A small brushed motor needs its first gear. The shaft is 1.0 mm across and ends 1.8 mm above the motor's front face, which is the datum. It turns at up to 23,000 rpm and stalls at 2.5 mN m, in either direction. The gear drives a hardened steel wheel of 32 teeth, module 0.3, 20° pressure angle, profile shift −0.5. That wheel's axis is 6.0 mm away and its teeth lie between 1.0 and 1.7 mm above the datum, but can sink by 0.05 mm or rise by 0.15 mm. The motor's boss rises 0.6 mm, and there is a roof at 2.0 mm. With the gear already fitted, the motor is pushed through a 3.97 mm hole. The space is greased. We need 200,000 a year.

At 6.0 mm centres and module 0.3 the two gears share 40 teeth, so this one has 8. So few teeth would be cut thin at the root; a profile shift of +0.5 thickens them and matches the wheel. It also sharpens the tips, so I take 0.1 mm off the tip diameter. The resulting 3.2 mm passes the 3.97 mm hole.

The load is small: 2.5 mN m / 1.2 mm = 2.1 N at the teeth. Brass C360 carries that and turns and hobs cleanly, so the gear is cut from bar.

It is 1.1 mm long, from 0.7 to 1.8 mm above the motor's face. That covers the wheel's teeth, but for 0.05 mm at the top of their float, and clears both boss and roof. The bore is 0.985 mm, a 0.015 mm press on the shaft, with a small lead-in. From bore to tooth root there remains 0.48 mm of brass.

The part in CadQuery (millimetres):

```python
"""Motor pinion. Its lower end is at z = 0, which sits 0.7 above the motor's front face."""

from math import acos, asin, cos, pi, radians, sin, tan
import cadquery as cq

MODULE = 0.3
TEETH = 8
WIDTH = 1.1
PRESSURE_ANGLE = 20
SHIFT, TOPPING, ROOT_RADIUS = 0.5, 0.1, 0.3  # shift and root radius in modules
TIP_D = MODULE * (TEETH + 2 + 2 * SHIFT) - TOPPING  # topped, so that the teeth keep a land
ROOT_D = MODULE * (TEETH - 2.5 + 2 * SHIFT)
BACKLASH = 0.015
PRESS = 0.015
EDGE = 0.1  # small chamfers and margins
MOTOR_SHAFT_D = 1


def toothed():
    """The gear's section, as a closed wire; a tooth lies on +x."""
    alpha = radians(PRESSURE_ANGLE)
    pitch_r, root_r, tip_r = MODULE * TEETH / 2, ROOT_D / 2, TIP_D / 2
    base_r = pitch_r * cos(alpha)
    thickness = MODULE * (pi / 2 + 2 * SHIFT * tan(alpha)) - BACKLASH
    blend = ROOT_RADIUS * MODULE
    spread = asin(blend / (root_r + blend))
    blend_r = (root_r + blend) * cos(spread)

    def polar(r, tooth, turn=0):
        angle = 2 * pi * tooth / TEETH + turn
        return r * cos(angle), r * sin(angle)

    def flank(r, tooth, side, beyond=0):
        roll = acos(min(base_r / r, 1))
        half = thickness / (2 * pitch_r) + tan(alpha) - alpha - tan(roll) + roll + beyond
        return polar(r, tooth, side * half)

    radii = [base_r + (tip_r - base_r) * (k / 5) ** 1.5 for k in range(6)]
    outline = cq.Workplane("XY").moveTo(*flank(base_r, 0, -1))
    for k in range(TEETH):
        outline = (
            outline
            # the tooth
            .spline([flank(r, k, -1) for r in radii[1:]], includeCurrent=True)
            .threePointArc(polar(tip_r, k), flank(tip_r, k, 1))
            .spline([flank(r, k, 1) for r in radii[-2::-1]], includeCurrent=True)
            # the gap after it
            .lineTo(*flank(blend_r, k, 1))
            .tangentArcPoint(flank(root_r, k, 1, spread), relative=False)
            .threePointArc(polar(root_r, k + 0.5), flank(root_r, k + 1, -1, spread))
            .tangentArcPoint(flank(blend_r, k + 1, -1), relative=False)
            .lineTo(*flank(base_r, k + 1, -1))
        )
    return outline.close()


def bore(d, top):
    """The room of a gear's bore, with a lead-in at its foot."""
    return (
        cq.Workplane("XZ")
        .polyline([(0, 0), (d / 2 + EDGE, 0), (d / 2, EDGE), (d / 2, top), (0, top)])
        .close()
        .revolve(360, (0, 0), (0, 1))
    )


result = toothed().extrude(WIDTH).cut(bore(MOTOR_SHAFT_D - PRESS, WIDTH))
```
